Join a gearmotor to a lead screw for me. Both sit in one milled frame that bores their seats in line, and a bearing on the screw takes all its thrust, so you only pass torque: 1 N m at 110 rpm, both ways.

Measured along the axis from the shoulder where the screw's thread ends, the screw has a 6 mm end with a flat, 7.5 long. The motor's 6 mm shaft comes the other way and stops at 8, with its flat running from there to 20. Both flats lie 2.25 from the axis. The frame's wall is at 20. A nut comes up to 1.4 short of the shoulder, and a 6 mm guide rod runs parallel with its centre 15 from the axis.

The space is dry and greasy. It has to come apart for service. One per machine, 150 a year.

The two seats are bored in line and no thrust passes, so a flexible coupling would only add length and wind-up. I use a plain sleeve, turned from 303 bar and reamed 6.02 right through, so that one bore lines up both shafts.

It is 19 long, which fills the space from the screw's shoulder to 1 short of the wall and overlaps the motor's shaft by 11. The M4 set screws sit at 4 and 14, each over its own flat and clear of the gap between the shafts. They undo for service.

The outside is 16. That gives 5 mm of thread for each screw, and an M4x5 on the flat ends 0.75 below the surface, so nothing catches as it turns. The guide rod is still 4 away.

CAD program (OpenSCAD, mm):

```openscad
// Lift coupling. Set screws bear on the flats of motor and lead screw.

$fn = 96;
eps = 0.01;

LIFT_MOTOR_SHAFT = 6;
COUPLING_D = 16;
COUPLING_L = 19;
COUPLING_SCREWS = [4, 14];

// The room that a drill leaves; its mouth is at z = 0.
module hole(d, depth) {
    translate([0, 0, -depth])
        cylinder(d = d, h = depth + eps);
}

// A ring with its bore and outside broken at both ends.
module ring_profile(bore, d, length, lead = 0.3) {
    a = bore / 2;
    b = d / 2;
    polygon([
        [a + lead, 0], [b - lead, 0], [b, lead], [b, length - lead],
        [b - lead, length], [a + lead, length], [a, length - lead], [a, lead]
    ]);
}

module coupling() {
    difference() {
        rotate_extrude()
            ring_profile(LIFT_MOTOR_SHAFT + 0.02, COUPLING_D, COUPLING_L);
        for (z = COUPLING_SCREWS)
            translate([COUPLING_D / 2, 0, z])
                rotate([0, 90, 0])
                    hole(4, COUPLING_D / 2);
    }
}

coupling();
```
